- Closes a gearbox's bearing bore where the output shaft comes out to a chain sprocket. It holds the shaft seal and limits the bearing's end play to 0.2 mm.
- Datum: the gearbox's end face; a 0.5 mm gasket lies between it and the cap.
- Bore: 85 mm. Ball bearing 6209, 45 x 85 x 19 mm, its outer face 9 mm inside the datum.
- Threads: four M8, 17 mm deep, on a 103 mm circle at 45 degrees; screws 25 mm long.
- Shaft: 45 mm, up to 240 r/min, both ways. Seal: 45 x 62 x 8 mm.
- Room: 66 mm around the axis, where the next cap begins; outward 25 mm, to the chain.
- Oil splashes inside; chain oil and dust outside. Spur gears and chain give hardly any thrust.
- 40 are needed a year.

One turned piece does three jobs here: it centres the seal, stops the bearing and closes the bore.
- The spigot is 84.96 mm across and 9.3 mm long. With the 0.5 mm gasket it reaches 8.8 mm into the bore, which leaves the bearing its 0.2 mm.
- A 75 mm recess in the spigot leaves a ring 5 mm wide, so that only the bearing's outer ring can touch it.
- The seal is pressed in from outside, flush with the face, against a lip 4 mm thick. It can be changed without taking off the cap. The lip's 49 mm hole clears the shaft by 2 mm all round.
- The flange is 121 mm across, inside the 66 mm radius, and 10 mm thick. The 25 mm screws then reach 14.5 mm into their threads, and their heads stay clear of the chain.
- It is C45, blackened.

The part in CadQuery (millimetres):

```python
"""Output seal cap. z = 0 is the flange's seat on the gasket, 0.5 mm outside the gearbox's end face; +Z points out of the gearbox."""

import cadquery as cq

RUN = 0.04  # off the spigot's diameter, so that it goes into the bore
CASE_X = 110
BEARING_X, GEAR_CAP_T, GEAR_CAP_FLOOR, CAP_GASKET_T, CAP_END_PLAY = 82, 10, -2, 0.5, 0.2
OUTPUT_BEARING = (45, 85, 19)
OUTPUT_SEAL = (45, 62, 8)
CAP_CIRCLE_OVER, CAP_RIM_OVER = 18, 36  # over the bearing's outside

CLEARANCE = {3: 3.4, 4: 4.5, 5: 5.5, 6: 6.6, 8: 9, 10: 11, 12: 13.5, 16: 17.5}


def cap_spigot(bearing):
    return CASE_X + CAP_GASKET_T - BEARING_X - bearing[2] - CAP_END_PLAY


def gear_cap(bearing, seal):
    """Its spigot, under z = 0, leaves the outer ring its end play."""
    bore, outside, _ = bearing
    spigot = cap_spigot(bearing)
    spigot_r, rim_r = (outside - RUN) / 2, (outside + CAP_RIM_OVER) / 2
    return (
        cq.Workplane("XZ")
        .polyline([
            (0, -spigot),
            (spigot_r - 1, -spigot),
            (spigot_r, -spigot + 1),
            (spigot_r, 0),
            (rim_r - 0.5, 0),
            (rim_r, 0.5),
            (rim_r, GEAR_CAP_T - 1),
            (rim_r - 1, GEAR_CAP_T),
            (0, GEAR_CAP_T),
        ])
        .close()
        .revolve(360, (0, 0), (0, 1))
        .faces("<Z").workplane()
        .circle((outside - 10) / 2)
        .cutBlind(-(spigot + GEAR_CAP_FLOOR))
        .faces(">Z").workplane()
        .polarArray((outside + CAP_CIRCLE_OVER) / 2, 45, 360, 4)
        .hole(CLEARANCE[8])
        .faces(">Z").workplane()
        .cboreHole(bore + 4, seal[1], seal[2])
        .faces(">Z").edges(cq.selectors.RadiusNthSelector(1))
        .chamfer(0.5)
    )


result = gear_cap(OUTPUT_BEARING, OUTPUT_SEAL)
```
